We need the finger button that works the power switch of a toy quadcopter through its top cover. The switch has a round plunger, 3.5 mm across, which moves 0.25 mm under 1.6 N. The top of the switch's body lies 6 mm below the plunger's tip.

Taking that tip as zero, the cover's outer face is 8.1 mm up. The button comes through a 10.4 mm hole, in line with the plunger, whose collar ends 5.2 mm up and is 12.6 mm across outside. The button must sit about flush, never jam, and stay in when the aircraft is turned over. The line fits it from above before the cover goes on, 200,000 times a year.

Nothing here needs a screw or glue: the button can rest on the plunger and be trapped by the cover. I mould it in ABS with a 9.8 mm head, which leaves 0.3 mm all round in the hole. The top is 8.2 mm above the plunger's tip, 0.1 proud of the cover, with its edge rounded by 0.5.

An 11.4 mm flange lies 0.5 mm below the collar, so the button can lift only that far. Its socket reaches 2.5 mm down the plunger and therefore cannot come off. The socket is 3.65 mm wide with a flared mouth, an easy slip fit for assembly. It ends 3.5 mm above the switch's body, far more than the 0.25 mm stroke.

The head and the stem are hollowed from below and leave a 1.2 mm crown, so the button is nowhere solid. The stem's wall is still 1.8 mm thick where it meets the crown, half as thick again as the crown itself, so a shallow ring may sink in the top. A fine spark-eroded texture on that face will help to hide it. Everything draws in one direction, with the parting under the flange.

The model, in CadQuery:

```python
"""Power button."""

import math
import cadquery as cq

WALL = 1.1
DRAFT = 1
BUTTON_D = 9.8
PLUNGER_D = 3.5
CAP_TOP, CAP_FLANGE, CAP_GRIP = 8.2, 4.7, 2.5  # from the plunger's tip


def tan(degrees):
    return math.tan(math.radians(degrees))


def pin(d, z0, z1, draft=DRAFT):
    """A round boss or core pin, d across at z0, narrowing by the draft toward z1."""
    height = abs(z1 - z0)
    base, way = cq.Vector(0, 0, z0), cq.Vector(0, 0, 1 if z1 > z0 else -1)
    if draft:
        solid = cq.Solid.makeCone(d / 2, d / 2 - height * tan(draft), height, base, way)
    else:
        solid = cq.Solid.makeCylinder(d / 2, height, base, way)
    return cq.Workplane(obj=solid)


d = BUTTON_D

cap = (
    pin(d, CAP_FLANGE, CAP_TOP)
    .faces(">Z").edges().fillet(0.5)
    .union(pin(d + 1.6, CAP_FLANGE - 1, CAP_FLANGE, 0))
    .cut(pin(d - 2 * WALL, CAP_FLANGE - 1, CAP_TOP - 1.2))
    .union(pin(PLUNGER_D + 2.6, CAP_TOP - 1, -CAP_GRIP, 0.6))
    .cut(pin(PLUNGER_D + 0.15, -CAP_GRIP, 0, 0))
    .cut(pin(PLUNGER_D + 0.7, -CAP_GRIP, 0.3 - CAP_GRIP, 45))
    .cut(pin(PLUNGER_D - 0.8, 0, CAP_TOP - 1.2))
)

result = cap
```
